A motor-driven brush unit cleans the soldering tip on a robot's deck. The deck is only 2 mm sheet with two M4 nuts at this place, while the unit's stand has four feet holes. I need something between the two.

Origin: on the deck's top, x to the right, y back. These two nuts are at x = -76 and -6, y = 0. The stand's holes are at x = -82 and 0, y = ±41, and take M4 screws from above through 1.5 mm sheet. The feet should stand 5 mm above the deck. Between y = -28 and 28 the stand is then an open bridge, with its underside 28.5 mm above the deck.

The unit weighs about 1 kg, and the tip pushes on the brushes with 6 N, 74 mm above the deck. Hot solder crumbs and flux fall here. Make 200 a year.

The job is to turn two fixing points into four, at a set height of 5 mm, so a flat 5 mm plate does it. Stainless steel 304 stands the flux and hot crumbs without paint. The outline, 110 × 100 mm with 3 mm corners, is laser-cut, and the holes are drilled.

Two 4.5 mm holes take screws down into the deck's nuts. Their heads stay on top of the plate, because the stand's bridge leaves plenty of height over them.

At the corners are four M4 threads for the stand. They go right through, so an M4 × 6 screw through the 1.5 mm foot gets 4.5 mm of thread, over six turns. The deck's sheet alone could not give that.

The load is small: 6 N at 74 mm is 0.44 N m, which the broad plate spreads over the thin deck.

CAD program (build123d, mm):

```python
"""Cleaner seat."""

from build123d import *

CUT = Mode.SUBTRACT
RIGHT = (1, 0, 0)
BACK = (0, 1, 0)
UP = (0, 0, 1)


def spot(way, at):
    """A place on a face; its z points out of the face."""
    return Plane(at, x_dir=BACK if abs(way[0]) > 0.5 else RIGHT, z_dir=way).location


def grid(way, xs, ys, zs):
    """Places on a face at every combination of the coordinates."""
    xs, ys, zs = (v if isinstance(v, (tuple, list, range)) else [v] for v in (xs, ys, zs))
    return [spot(way, (x, y, z)) for x in xs for y in ys for z in zs]


def pair(half, middle=0):
    return (middle - half, middle + half)


def sunk(places, depth):
    return [at * Pos(0, 0, -depth) for at in places]


CLEAR = {2.5: 2.9, 3: 3.4, 4: 4.5, 5: 5.5, 6: 6.6, 8: 9}
SEAT_T = 5
STAND_X = -41
SEAT_SCREWS, STAND_SCREWS = grid(UP, pair(35, STAND_X), 0, 0), grid(UP, pair(41, STAND_X), pair(41), SEAT_T)


def boss(d, z0, z1, places=(Location(),), mode=Mode.ADD):
    with Locations(*sunk(places, -(z0 + z1) / 2)):
        Cylinder(d / 2, abs(z1 - z0), mode=mode)


def drilled(places, d, depth):
    boss(d, -depth, 0, places, CUT)


def outline(plane, corners):
    """A polygon; a third number at a corner is its radius."""
    if sum(a[0] * b[1] - a[1] * b[0] for a, b in zip(corners, [*corners[1:], corners[0]])) < 0:
        corners = corners[::-1]
    with BuildSketch(plane) as sketch:
        Polygon(*(c[:2] for c in corners), align=None)
        for corner in corners:
            if len(corner) > 2 and corner[2]:
                fillet(sketch.vertices().sort_by_distance(corner[:2])[0], corner[2])
    return sketch.sketch


def oblong(us, vs, r=0):
    return [(us[0], vs[0], r), (us[1], vs[0], r), (us[1], vs[1], r), (us[0], vs[1], r)]


def prism(axis, span, corners, mode=Mode.ADD):
    """An outline in (y, z), (x, z) or (x, y), extruded along the third axis."""
    plane = {"x": Plane.YZ.offset(min(span)), "y": Plane.XZ.offset(-max(span)), "z": Plane.XY.offset(min(span))}[axis]
    extrude(outline(plane, corners), max(span) - min(span), dir=plane.z_dir, mode=mode)


with BuildPart() as p:
    prism("z", (0, SEAT_T), oblong(pair(55, STAND_X), pair(50), 3))
    drilled(STAND_SCREWS, 4, SEAT_T)
    drilled(sunk(SEAT_SCREWS, -SEAT_T), CLEAR[4], SEAT_T)

result = p.part
```
